Behind a bevel gear in a robot's wrist, the 15 mm input shaft of a reducer has to be held in line. All distances run along that shaft from the point where the two gear axes cross. The gear's hub ends at 42 mm, and its teeth push sideways with 0.4 kN at 22 mm. The housing has a 60 mm bore from 39 to 90 mm, then a recess 85 mm across up to 96 mm, where the flat end of the reducer closes it. The reducer itself is bolted against the housing's face at 100 mm. Two ball bearings, 15 x 32 x 9, are to be carried well apart within this room. The shaft turns at 3000 rpm in grease. Twenty a year are needed.

The gear overhangs its bearings, so their spacing decides the loads. I put one at 42 to 51 mm, right behind the gear, and the other at 85 to 94 mm. With centres 43 mm apart, 0.4 kN at the teeth gives 0.63 kN on the near bearing and 0.23 kN on the far one, easy for this size.

The sleeve is turned from 6061 bar. It is 59.96 mm outside, a sliding fit in the housing. Its flange, 84 mm across and 5.9 thick, lies in the recess, so that the reducer can hold it with no extra screws. A flange of 6 mm, as thick as the recess is deep, isn't surely clamped: a scatter of 0.05 mm either leaves the sleeve loose or keeps the reducer off its own face. So the flange ends 0.1 mm short of the reducer, and a groove in the flange's face toward the reducer, 70 mm across inside, 2.7 wide and 1.5 deep, takes a 70 x 2 mm O-ring. The reducer squeezes the ring by 0.4 mm, or by 0.35 to 0.45 with that scatter, and so presses the sleeve home. Both bearing seats are 31.98 mm, for a light press fit, and open to the ends, so each bearing goes in from its own side. Between them the bore narrows to 27 mm and leaves a shoulder for each outer ring.

The model, in build123d:

```python
"""Input sleeve. Carries the A6 reducer's input shaft right behind its bevel gear; the reducer's flat end closes over its flange."""

from collections import namedtuple
from build123d import *

BEARINGS = {"6001": (12, 28, 8), "6002": (15, 32, 9), "6005": (25, 47, 12), "6008": (40, 68, 15), "61812": (60, 78, 10), "61907": (35, 55, 10), "HK1210": (12, 16, 10), "HK2512": (25, 32, 12)}
SLIP = 0.04
TIGHT = 0.02
Reducer = namedtuple("Reducer", "d spigot spigot_h pcd n m flange length carrier out_pcd out_n out_m pinion gears dowel")
WRIST_GEAR = Reducer(136, 108, 4, 122, 8, 6, 30, 54, 96, 78, 6, 6, 15, (6, 16), (8, 16))
NECK_HALF = 89
CHEEK_WALL = 12
BEVEL_BACK = 42
CARTRIDGE_D = 60
CARTRIDGE_FLANGE = (84, 6)
SWING_NOSE = 100


def spun(profile):
    """A solid of revolution about z, from (radius, z) corners."""
    return Solid.revolve(Face(Wire.make_polygon([(r, 0, z) for r, z in profile])), 360, Axis.Z)


def lathed(profile, at=Location(), mode=Mode.ADD):
    add(at * spun(profile), mode=mode)


CARTRIDGE_FACE = NECK_HALF + CHEEK_WALL
CARTRIDGE_OUT = CARTRIDGE_FACE + CARTRIDGE_FLANGE[1]
CARTRIDGE_BEARINGS = (BEVEL_BACK, CARTRIDGE_OUT - BEARINGS["6002"][2])


def cartridge_profile(face=CARTRIDGE_FACE, out=CARTRIDGE_OUT, bearings=CARTRIDGE_BEARINGS):
    """A bevel shaft's sleeve, along z from the pair's apex, with a bearing seat at each end."""
    r, bore, flange, (a, b), wide = (CARTRIDGE_D - SLIP) / 2, (BEARINGS["6002"][1] - TIGHT) / 2, CARTRIDGE_FLANGE[0] / 2, bearings, BEARINGS["6002"][2]
    return [(bore + 0.5, a), (r - 1, a), (r, a + 1), (r, face), (flange, face), (flange, out), (bore + 0.5, out), (bore, out - 0.5), (bore, b),
            (bore - 2.5, b), (bore - 2.5, a + wide), (bore, a + wide), (bore, a + 0.5)]


INPUT_OUT = SWING_NOSE - WRIST_GEAR.spigot_h
INPUT_FACE, INPUT_BEARINGS = INPUT_OUT - CARTRIDGE_FLANGE[1], (BEVEL_BACK, INPUT_OUT - BEARINGS["6002"][2] - 2)
RING_GAP = 0.1  # between flange and reducer, so that the reducer seats on its own face
RING_GROOVE = (70, 2.7, 1.5)  # inside diameter, width and depth, for a 70 x 2 O-ring that presses the sleeve home

with BuildPart() as sleeve:
    end, (inside, wide, deep) = INPUT_OUT - RING_GAP, RING_GROOVE
    lathed(cartridge_profile(INPUT_FACE, end, INPUT_BEARINGS))
    lathed([(inside / 2, end - deep), (inside / 2 + wide, end - deep), (inside / 2 + wide, INPUT_OUT), (inside / 2, INPUT_OUT)], mode=Mode.SUBTRACT)

result = sleeve.part
```
